Along each side of a feeder table stands a bar that carries one end of a steel bridge across the table's front. Please design that bar, as one part for both sides. Measure from the table's front edge. The bridge's foot is 16 mm wide, rests 40 mm above the table's face and needs support to at least 30 mm ahead of the edge. On the right side, a cable clip with a foot 16 mm wide and 48 mm long sits on top at the rear and butts against the bar's end, 318 mm behind the edge. The table is 20 mm aluminium. Sideways there is 19 mm, between the feeders' seat plate and the table's side. The bridge weighs 1.2 kg at most, so each bar carries about 6 N, plus tugs on the clip's cable. Feeders get knocked against the bar during loading, and it is wiped with alcohol. We need 300 a year.

This is a plain 40 x 16 mm bar of 6061-T6, sawn to 350 mm, drilled and tapped. The 40 mm side gives the bridge its height directly. The 16 mm side matches the feet that stand on it and leaves 3 mm of the 19 mm free. The bar runs 32 mm past the table's front edge to get under the bridge's foot; with 6 N on it, that overhang needs no rib.

Three M6 threads in the underside take screws that come up through the table, so no heads stand on top. They are 14 mm deep and 125 mm apart. The top has a pair of M4 threads at each end, for the bridge's foot and the clip, and two spare ones between. All holes lie on the bar's centre line, so the same part fits left and right. Hard anodising resists scuffs from feeders.

CAD program (build123d, mm):

```python
"""Cheek. It stands on the table's face at z = 0; +y points forward, and the table's front edge is at y = 290."""

from build123d import *

Z = Vector(0, 0, 1)
UP = (Align.CENTER, Align.CENTER, Align.MIN)
THREAD = {3: 0.5, 4: 0.7, 5: 0.8, 6: 1, 8: 1.25, 10: 1.5}
CORE = {3: 2.5, 4: 3.3, 5: 4.2, 6: 5, 8: 6.8, 10: 8.5}
CHEEK_T = 16
CHEEK_H = 40
CHEEK_Y = (-28, 322)
CHEEK_SCREW_Y = (25, 150, 275)
CLIP_SCREW_Y, SPARE_Y, ARM_SCREW_Y = (0, 13), (92, 195), (304, 314)


def at(place, way=Z):
    """A place whose z axis points along way."""
    return Plane(place, z_dir=way).location


def drill(places, way, d, depth):
    with Locations(*[at(p, way) for p in places]):
        Cylinder(d / 2, depth, align=UP, mode=Mode.SUBTRACT)


def tap(places, way, m, depth):
    """Blind threads, drilled three pitches deeper."""
    drill(places, way, m, depth)
    drill(places, way, CORE[m], depth + 3 * THREAD[m])


def span(u, v, mode=Mode.ADD):
    """A rectangle between two pairs of limits."""
    with Locations((sum(u) / 2, sum(v) / 2)):
        Rectangle(abs(u[1] - u[0]), abs(v[1] - v[0]), mode=mode)


def about(width):
    return -width / 2, width / 2


with BuildPart() as p:
    with BuildSketch():
        span(about(CHEEK_T), CHEEK_Y)
    extrude(amount=CHEEK_H)
    tap([(0, y) for y in CHEEK_SCREW_Y], Z, 6, 14)
    tap([(0, y, CHEEK_H) for y in CLIP_SCREW_Y + SPARE_Y + ARM_SCREW_Y], -Z, 4, 11)

result = p.part
```
